- Closes the gearbox of a small cleaning robot, guides its shafts and carries the control board. 200,000 a year; dusty air outside.
- Datum: drive shaft's axis, top face of the gearbox floor; (x, y) and heights in mm.
- Outline to be closed, on a wider floor: x −44.5 to 17, y −13 to 13, extended to y 30 where x exceeds −8. Screws of 2.6 at (−48.5, 5), (−15, 19), (21.5, 19), (21.5, −9).
- Turning 2 mm shafts at (0, 0) and (4.67, 17.39): gear hubs end at 11.4, pulleys start at 17.3. 310 rpm, belt pull about 2 N.
- Fixed 2 mm gear pins at (−12.15, 0) and (−23.3, 0), tips at 16.8; their gears end at 11.3 and 14.3.
- Motor at (−34.45, 0), flats 15.1 apart facing x, front at 8.4, shaft tip at 17.4. It must not lift or tilt.
- Board's underside at 23; 2.2 screws at (−15, 9.5) and (11, 25.5). A touch key's soft spring presses on the board at (0, 13); its solder tail ends at 22.

Steel shafts turn directly in this cover, so it is moulded in acetal and needs no separate bushes. It is a box with 1.4 walls and four screw ears at its foot.

Two bosses hang from the roof to 0.25 above the gear hubs. Their 2.15 bores have a straight land of 2.5 and open with draft beyond it, so the core pulls out while the bearing stays true. The two gear pins end in blind holes of 2.04, which steady their free ends and keep them down.

Two ribs reach down to the motor's front and stop it lifting. Two more stand beside its flat and keep its pinion in mesh. The motor's shaft passes through a 3.2 hole in the roof.

On top, two posts 6.2 tall take the board's screws. A thin third post, close to the touch key's spring but clear of its solder tail, backs the board there. All of it draws straight up and down, without slides.

CAD program (CadQuery, mm):

```python
"""Gearbox cover, drawn in the robot's coordinates: the brief's datum lies at (0, 67, 26.6)."""

import math
import cadquery as cq

THIN = 1.4  # walls, roof and screw ears
DRAFT = 0.7  # bosses, ribs and deep cores
LAND = 2.8  # from a bearing's mouth to where its draft begins, with 0.3 of lead-in
SIDES = (-1, 1)


def tan(angle):
    return math.tan(math.radians(angle))


def polar(r, angle, about=(0, 0)):
    return about[0] + r * math.cos(math.radians(angle)), about[1] + r * math.sin(math.radians(angle))


def bearing(a, b):
    return math.degrees(math.atan2(b[1] - a[1], b[0] - a[0]))


KEY_AT = (0, 80)
TURRET = (0, 67)
BRUSHES = [(s * 72, 57) for s in SIDES]
BIG = dict(d=2.6, length=8, pilot=2.1, clear=2.9, boss=2.75)
SMALL = dict(d=2.2, length=6.5, pilot=1.75, clear=2.5, boss=2.3)
MOTOR_FLATS = 15.1
MOTOR_Z = 35
MODULE = 0.5
SHIFT = 0.3
PINION_TEETH = 12
CLUSTER_TEETH = 32
OUTPUT_TEETH = 36
SHAFT_D = 2
RUN_BORE = 2.15
FACE = 2.5
STEP = 3
BOX_Z, BOX_ROOF, OUTPUT_Z, END_PLAY = 25.2, 42, 32.4, 0.25
BOX_FLOOR, BOX_TOP = BOX_Z + THIN, BOX_ROOF + THIN
OUTPUT_HUB = 5.6
STAGE = MODULE * ((PINION_TEETH + CLUSTER_TEETH) / 2 + SHIFT)
SLOW_GEAR = polar(MODULE * ((PINION_TEETH + OUTPUT_TEETH) / 2 + SHIFT), 180, TURRET)
FAST_GEAR = polar(STAGE, 180, SLOW_GEAR)
DRIVE_MOTOR = polar(STAGE, 180, FAST_GEAR)
BELT_SPAN = math.dist(TURRET, BRUSHES[1])
SECOND_ANGLE = bearing(TURRET, BRUSHES[1]) + math.degrees(math.acos(MODULE * OUTPUT_TEETH / 2 / BELT_SPAN))  # so that one belt fits both sides
SECOND = polar(MODULE * OUTPUT_TEETH, SECOND_ANGLE, TURRET)
BOX_OUTLINE = [(-44.5, 54, 5), (17, 54, 5), (17, 97, 9), (-8, 97, 9), (-8, 80, 4), (-44.5, 80, 5)]
BOX_SCREWS = [(-48.5, 72), (-15, 86), (21.5, 86), (21.5, 58)]
# where each screw's ear meets the outline; the last one lies on a rounded corner
EAR_ROOTS = [(-44.5, 72), (-15, 80), (17, 86), polar(5, bearing((12, 59), BOX_SCREWS[3]), (12, 59))]
GEAR_PIN_L, GEAR_PIN_Z = 16, 27.4
BOARD_Z = 49.6
BOARD_SCREWS = [(-15, 76.5), (11, 92.5)]


def outline(corners, z):
    """A polygon of (x, y, radius) corners, ready to extrude from height z."""
    wire = cq.Wire.makePolygon([cq.Vector(x, y, z) for x, y, _ in corners], close=True)
    for x, y, radius in corners:
        corner = min(wire.Vertices(), key=lambda v: math.dist(v.toTuple()[:2], (x, y)))
        wire = wire.fillet2D(radius, [corner])
    return cq.Workplane("XY", origin=(0, 0, z)).newObject([wire]).toPending()


def spin(corners, at):
    """Revolves an outline of (r, z) about an upright axis at each of a list of places."""
    solid = cq.Workplane("XZ").polyline(corners).close().revolve(360, (0, 0), (0, 1)).val()
    return cq.Workplane("XY").pushPoints(at).eachpoint(lambda loc: solid.moved(loc), True)


def post(at, root, tip, r):
    """A round boss, of radius r at its tip."""
    return spin([(0, root), (r + abs(tip - root) * tan(DRAFT), root), (r, tip), (0, tip)], at)


def bore(at, mouth, floor, d, lead=0.3):
    """A straight hole with a lead-in at its mouth."""
    inward = math.copysign(lead, floor - mouth)
    return spin([(0, mouth), (d / 2 + lead, mouth), (d / 2, mouth + inward), (d / 2, floor), (0, floor)], at)


def pilot(at, mouth, floor, screw):
    """A cored hole in which a screw forms its thread; it has its size half a screw's length in."""
    inward, r = math.copysign(0.25, floor - mouth), screw["pilot"] / 2 + screw["length"] / 2 * tan(DRAFT)
    return spin([(0, mouth), (r + 0.25, mouth), (r, mouth + inward), (r - abs(floor - mouth) * tan(DRAFT), floor), (0, floor)], at)


def bush(at, mouth, end, d):
    """A plain bearing: a short straight land behind the mouth, opening with draft beyond it."""
    way, land = math.copysign(1, end - mouth), min(LAND, abs(end - mouth) - 0.5)
    return spin([(0, mouth), (d / 2 + 0.3, mouth), (d / 2, mouth + 0.3 * way), (d / 2, mouth + land * way), (d / 2 + (abs(end - mouth) - land) * tan(DRAFT), end), (0, end)], at)


def rib(at, wide, long, root, tip):
    """A drafted rib, wide by long at its tip."""
    more = 2 * abs(tip - root) * tan(DRAFT)
    return (
        cq.Workplane("XY", origin=(at[0], at[1], tip))
        .rect(wide, long)
        .workplane(offset=root - tip)
        .rect(wide + more, long + more)
        .loft()
    )


# flange, with a round ear reaching out to each screw
cover = outline(BOX_OUTLINE, BOX_FLOOR).extrude(THIN)
for screw, root in zip(BOX_SCREWS, EAR_ROOTS):
    reach, angle = math.dist(screw, root) + 3, bearing(screw, root)
    x, y = polar(reach / 2, angle, screw)
    cover = cover.union(
        cq.Workplane("XY", origin=(x, y, BOX_FLOOR)).slot2D(reach + 8.4, 8.4, angle).extrude(THIN)
    )

cover = cover.union(outline(BOX_OUTLINE, BOX_FLOOR + THIN).extrude(BOX_TOP - BOX_FLOOR - THIN, taper=1))
cover = cover.cut(outline(BOX_OUTLINE, BOX_FLOOR).offset2D(-THIN).extrude(BOX_ROOF - BOX_FLOOR, taper=1))

cover = cover.union(post([TURRET, SECOND], BOX_ROOF, OUTPUT_Z + OUTPUT_HUB + END_PLAY, RUN_BORE / 2 + 1.25))
cover = cover.cut(bush([TURRET, SECOND], OUTPUT_Z + OUTPUT_HUB + END_PLAY, BOX_TOP, RUN_BORE))

for at, level in ((SLOW_GEAR, 1), (FAST_GEAR, 2)):  # blind holes steady the gears' pins and keep them down
    mouth, end = OUTPUT_Z + level * STEP + FACE + END_PLAY, GEAR_PIN_Z + GEAR_PIN_L + 0.2
    cover = (
        cover.union(post([at], BOX_ROOF, mouth, SHAFT_D / 2 + 1.25))
        .union(post([at], BOX_TOP, end + 1, SHAFT_D / 2 + 1.1))
        .cut(bore([at], mouth, end, SHAFT_D + 0.04))
    )

cover = cover.cut(cq.Workplane("XY", origin=(*DRIVE_MOTOR, BOX_ROOF)).circle(3.2 / 2).extrude(THIN))

for s in SIDES:  # these ribs hold the motor down, and its pinion in mesh
    cover = cover.union(rib((DRIVE_MOTOR[0], DRIVE_MOTOR[1] + s * 8.8), 1.1, 6, BOX_ROOF, MOTOR_Z))
    cover = cover.union(rib((DRIVE_MOTOR[0] - MOTOR_FLATS / 2 - 0.85, DRIVE_MOTOR[1] + s * 4), 1.6, 1.1, BOX_ROOF, MOTOR_Z - 3))

cover = cover.cut(
    cq.Workplane("XY", origin=(0, 0, BOX_FLOOR)).pushPoints(BOX_SCREWS).circle(BIG["clear"] / 2).extrude(THIN)
)

cover = cover.union(post(BOARD_SCREWS, BOX_TOP, BOARD_Z, SMALL["boss"]))
cover = cover.cut(pilot(BOARD_SCREWS, BOARD_Z, BOX_TOP - 0.2, SMALL))
cover = cover.union(post([(KEY_AT[0] - 5, KEY_AT[1] - 2)], BOX_TOP, BOARD_Z, 1.2))  # backs the board under the key

result = cover
```
